It closes the open side of a robot's cast upper arm, over a wiring harness that carries 200 V. Origin: the lower joint's axis, in the plane of the casting's rim; z runs along the arm; mm.

- Rim outline: R70 round z 0 and R61 round z 340, joined by tangent arcs, hollow R580 in front and crowned R2200 behind.
- Ten M3 threads, 5 inside the outline: at the ends, z −65 and 396; in front, z 10, 102, 198 and 294; behind, z −17, 92, 202 and 314.
- A 1.5 thick foam gasket lies on the rim and should be squeezed to 1.
- Plugs and wires stand up to 15 out of the rim.
- Coolant splashes, leaning hands, no structural load.
- Technicians remove it for repairs.
- Yearly need: 1,000.

Live wires behind a large, lightly loaded shell suggest flame-retardant ABS, and 1,000 a year carries a mould. The wall is 2.5 mm. At 22 mm high the shell leaves 20.5 mm over the casting for 15 mm of plugs. Its sides have 2° of draft and the outer edge is rounded to R13.

Screw heads sit in notches 7 mm wide, on 4 mm of plastic. Under each, a 1 mm high collar stands on the casting. The collars set the gasket's gap, but only while the plastic holds. At a slot a head bears on 12 mm², and ABS yields near 40 MPa: that is 480 N, which an M3 reaches at about 0.3 N m. So the screws are tightened to 0.2 N m beyond the drag of their threads, not by feel.

Length is the difficulty. Moulding and casting together may differ by an estimated ±0.22%, which is ±1.0 mm over the 461 mm between the end screws. Two round 3.4 mm holes on M3 take only ±0.4. So the four holes near the middle are round and locate the cover. The other six are slots 4.2 mm long, which take ±1.2 between them.

The part in build123d (millimetres):

```python
"""Near arm cover.

Here y runs along the arm (the brief's z) from the lower joint's axis, x to the rear and z out of the casting.
z = 0 is the cover's own rim, 1 above the casting's. J2 and J3 are the arm's lower and upper joints.
"""

import math
from collections import namedtuple
from functools import cache
from build123d import *

UPPER_ARM = 340
UP, DOWN, FAR, NEAR, REAR, FRONT = (Vector(v) for v in ((0, 0, 1), (0, 0, -1), (0, 1, 0), (0, -1, 0), (1, 0, 0), (-1, 0, 0)))
DRAFT = 1.1
LEAD = 0.5  # lead-in chamfers
GASKET = 1
COLLAR_D = 6
SCREW_INSET, NOTCH, NOTCH_FLOOR = 5, 7, 4  # cover screws: from the edge, width of their notch, plastic under the head
COVER_SLOT, SLOTS_FROM = 4.2, 100  # length of the slots that take up a long cover's shrinkage, and how far from its middle they begin
ARM_LOW_R, ARM_TOP_R, ARM_FRONT_R, ARM_BACK_R = 70, 61, 580, 2200
ARM_COVER_H, ARM_COVER_EDGE, ARM_COVER_WALL = 22, 13, 2.5
ARM_SCREWS_FRONT, ARM_SCREWS_BACK = (10, 102, 198, 294), (-17, 92, 202, 314)  # heights above J2; one more at each end
PITCH = {3: 0.5, 4: 0.7, 5: 0.8, 6: 1, 8: 1.25, 10: 1, 16: 1.5}  # M10 and M16 are fine threads
CLEAR = {3: 3.4, 4: 4.5, 5: 5.5, 6: 6.6, 8: 9}  # ISO 273, medium
POINT = math.tan(math.radians(20))  # height of a 140 degree drill point over its radius


def facing(way, at=(0, 0, 0)):
    """The plane through a point that looks along one of the six ways."""
    return Plane(at, x_dir=(0, 1, 0) if abs(way.X) > 0.5 else (1, 0, 0), z_dir=way)


def polar(r, angle):
    return r * math.cos(math.radians(angle)), r * math.sin(math.radians(angle))


def outline(points, radius=0):
    """A polygon's face. A third number of a point is that corner's own radius."""
    with BuildSketch() as sketch:
        area = sum(a[0] * b[1] - b[0] * a[1] for a, b in zip(points, [*points[1:], points[0]]))
        Polygon(*[p[:2] for p in (points if area > 0 else points[::-1])], align=None)
        for p in points:
            if r := (p[2] if len(p) > 2 else radius):
                fillet(sketch.vertices().sort_by_distance((*p[:2], 0))[0], r)
    return sketch.face()


def oblong(u0, u1, v0, v1, radius=0):
    return outline([(u0, v0), (u1, v0), (u1, v1), (u0, v1)], radius)


def upright(face, z0, z1, mode=Mode.ADD, taper=0):
    """Extrudes a plan view from z0 up to z1."""
    return extrude(Plane.XY.offset(z0) * face, z1 - z0, dir=UP, taper=taper, mode=mode)


def turned(profile, mode=Mode.ADD, on=Plane.XY):
    """Revolves a half section of (radius, height) points about a plane's normal."""
    return revolve(on.location * (Plane.XZ * outline(profile)), Axis(on.origin, on.z_dir), mode=mode)


Bore = namedtuple("Bore", "name way at d height cored fit", defaults=[0, False])  # cored: the hole that is there before; a fit has a lead-in
Holes = namedtuple("Holes", "name way points d depth kind", defaults=["drill"])  # kind: drill, tap, ream, flat, or bore after a drill; points lie in the mouth


def drilled(holes):
    """Diameter and depth of the drill that goes first."""
    if holes.kind == "tap":
        return round(holes.d - PITCH[holes.d], 1), holes.depth + 2 * PITCH[holes.d]
    return (round(holes.d - 0.2, 1), holes.depth + 1) if holes.kind == "ream" else (holes.d, holes.depth)


def cutters(feature):
    with BuildPart() as tool:
        if isinstance(feature, Holes):
            d, depth = drilled(feature)
            step = [(feature.d / 2, -feature.depth), (d / 2, -feature.depth)] if d < feature.d else []
            turned([(0, 0), (feature.d / 2, 0), *step, (d / 2, -depth), (0, -depth - POINT * d / 2 * (feature.kind not in ("flat", "bore")))])
        elif isinstance(feature, Bore):
            r, h = feature.d / 2, feature.height
            turned([(0, 0), (r, 0), *([(r, h - LEAD), (r + LEAD, h)] if feature.fit else [(r, h)]), (0, h)])
        else:
            upright(oblong(-feature.w / 2, feature.w / 2, -feature.h / 2, feature.h / 2, getattr(feature, "r", 0)), 0, feature.height)
    return [facing(feature.way, p).location * tool.solid() for p in (feature.points if isinstance(feature, Holes) else [feature.at])]


def machine(features):
    for feature in features:
        add(cutters(feature), mode=Mode.SUBTRACT)


def round_piece(profile, features=()):
    with BuildPart() as piece:
        turned(profile)
        machine(features)
    return piece.part


def arc_centre(to_j2, to_j3):
    """The point ahead of the upper arm at these distances from J2 and J3."""
    z = (to_j2**2 - to_j3**2 + UPPER_ARM**2) / (2 * UPPER_ARM)
    return Vector(-math.sqrt(to_j2**2 - z**2), z)


FRONT_CENTRE = arc_centre(ARM_FRONT_R + ARM_LOW_R, ARM_FRONT_R + ARM_TOP_R)
BACK_CENTRE = arc_centre(ARM_BACK_R - ARM_LOW_R, ARM_BACK_R - ARM_TOP_R)


def arm_outline(inset=0.0):
    """Side view of the upper arm: two round ends, a hollow front and a crowned back, all tangent."""
    low, top, r_low, r_top = Vector(0, 0), Vector(0, UPPER_ARM), ARM_LOW_R - inset, ARM_TOP_R - inset
    front_low, front_top = (c + (FRONT_CENTRE - c).normalized() * r for c, r in ((low, r_low), (top, r_top)))
    back_low, back_top = (c - (BACK_CENTRE - c).normalized() * r for c, r in ((low, r_low), (top, r_top)))
    with BuildSketch() as sketch:
        with BuildLine():
            ThreePointArc(front_low, (0, -r_low), back_low)
            ThreePointArc(back_low, BACK_CENTRE + Vector(ARM_BACK_R - inset, 0), back_top)
            ThreePointArc(back_top, (0, UPPER_ARM + r_top), front_top)
            ThreePointArc(front_top, FRONT_CENTRE + Vector(ARM_FRONT_R + inset, 0), front_low)
        make_face()
    return sketch.face()


def arm_screws():
    """(x, z, outward angle) of the ten screws of an upper arm cover."""
    screws = [(0, SCREW_INSET - ARM_LOW_R, -90), (0, UPPER_ARM + ARM_TOP_R - SCREW_INSET, 90)]
    for heights, centre, r, turn in ((ARM_SCREWS_FRONT, FRONT_CENTRE, ARM_FRONT_R + SCREW_INSET, 180), (ARM_SCREWS_BACK, BACK_CENTRE, ARM_BACK_R - SCREW_INSET, 0)):
        angle = math.degrees(math.asin(heights[0] / (ARM_LOW_R - SCREW_INSET)))
        angle = 180 - angle if turn else angle
        screws.append((*polar(ARM_LOW_R - SCREW_INSET, angle), angle))
        for z in heights[1:]:
            angle = math.degrees(math.asin((z - centre.Y) / r))
            screws.append((centre.X + polar(r, angle)[0], z, angle + turn))
    return screws


def notched(screws, wall, height):
    """Cuts the screws' notches from a cover's outside or, with a wall, their bosses from its inside."""
    with BuildSketch() as slot:
        SlotCenterPoint((6, 0), (0, 0), NOTCH + 1.6 * wall)
    with BuildPart() as notch:
        upright(slot.face(), -1 if wall else NOTCH_FLOOR, height + 1, taper=-DRAFT)
    add([Location((x, y, 0), angle) * notch.solid() for x, y, angle in screws], mode=Mode.SUBTRACT)


@cache
def arm_cover_form(wall=0.0):
    """Outside of an upper arm cover or, with a wall, the room in it."""
    with BuildPart() as form:
        upright(arm_outline(wall), 0, ARM_COVER_H - wall, taper=2)
        fillet(form.faces().sort_by(Axis.Z)[-1].edges(), ARM_COVER_EDGE - wall)
        notched(arm_screws(), wall, ARM_COVER_H)
    return form.part


def collars(screws):
    collar = round_piece([(0, -GASKET), (COLLAR_D / 2 - 0.1, -GASKET), (COLLAR_D / 2, 0), (0, 0)])
    return [Pos(x, y) * collar for x, y, *_ in screws]


def cover_holes(screws):
    """Round holes near a cover's middle place it; those toward its ends are slots along it."""
    points = [Vector(x, y) for x, y, *_ in screws]
    middle = sum(points, Vector()) / len(points)
    with BuildPart() as holes:
        with BuildSketch(Plane.XY.offset(-GASKET)):
            for p in points:
                away = p - middle
                with Locations(p):
                    if away.length > SLOTS_FROM:
                        SlotOverall(COVER_SLOT, CLEAR[3], rotation=90 * (abs(away.Y) > abs(away.X)))
                    else:
                        Circle(CLEAR[3] / 2)
        extrude(amount=NOTCH_FLOOR + GASKET)
    return holes.solids()


form = arm_cover_form
wall = ARM_COVER_WALL
screws = arm_screws()
mirrored = False

with BuildPart() as shell:
    add(form())
    add(form(wall), mode=Mode.SUBTRACT)
    add(collars(screws))
    add(cover_holes(screws), mode=Mode.SUBTRACT)
    if mirrored:
        mirror(about=Plane.XZ, mode=Mode.REPLACE)

result = shell.part
```
